If someone yanks the cable of our towel rail, the wires inside must not feel it. I need the bar that holds the cable down in its housing.

The cord is round, 6.5 mm across, PVC sheathed. It runs between two plastic bosses set 14 mm apart, each 6.5 mm across with a pilot hole for a 2.9 × 13 tapping screw. Take the boss faces as zero. Below them, at 5.5 mm, the cord rests on two crosswise ribs, each 1.5 mm thick and 3.8 mm apart from centre to centre.

The pull is 60 N along the cord. The sheath should be squeezed by 10 to 25% and not cut. Live parts are close by, and the housing gets warm. 50,000 a year.

Seated on the bosses, a flat bar squeezes the 6.5 mm cord into 5.5 mm, or 15%. To hold 60 N without relying on friction alone, the bar has a ridge 0.5 mm high that pushes the cord down between the two ribs and kinks it. At the ridge the squeeze is 23% at most, still within the range.

The ridge is 1.2 mm wide and the ribs are 2.3 mm apart face to face, so the sheath has room on both sides and isn't sheared. Its flanks slope by 10°.

Glass-filled nylon insulates and stays stiff when warm. The bar is injection moulded, 3 mm thick and 7 mm wide with round ends, 21 mm long in all. Two 3.2 mm holes pass the screws. Because the bar bottoms on the bosses, the squeeze is set by the parts and not by the fitter's hand. The hold at 60 N is to be tested.

The part in CadQuery (millimetres):

```python
"""Cord clamp."""

import math

import cadquery as cq

DRAFT = 1
SCREW_CLEAR = 3.2
CLAMP_PITCH = 14
CLAMP_T = 3
CLAMP_W = 7
RIDGE = (1.2, 6, 0.5)

clamp = (
    cq.Workplane("XY")
    .slot2D(CLAMP_PITCH + CLAMP_W, CLAMP_W, 90)
    .extrude(CLAMP_T, taper=DRAFT)
)

inset = RIDGE[2] * math.tan(math.radians(10 * DRAFT))
ridge = (
    cq.Workplane("XY")
    .rect(*RIDGE[:2])
    .workplane(offset=-RIDGE[2])
    .rect(RIDGE[0] - 2 * inset, RIDGE[1] - 2 * inset)
    .loft(ruled=True)
)

screw_holes = (
    cq.Workplane("XY")
    .pushPoints([(0, -CLAMP_PITCH / 2), (0, CLAMP_PITCH / 2)])
    .circle(SCREW_CLEAR / 2)
    .extrude(1.5 * CLAMP_T, both=True)
)

result = clamp.union(ridge).cut(screw_holes)
```
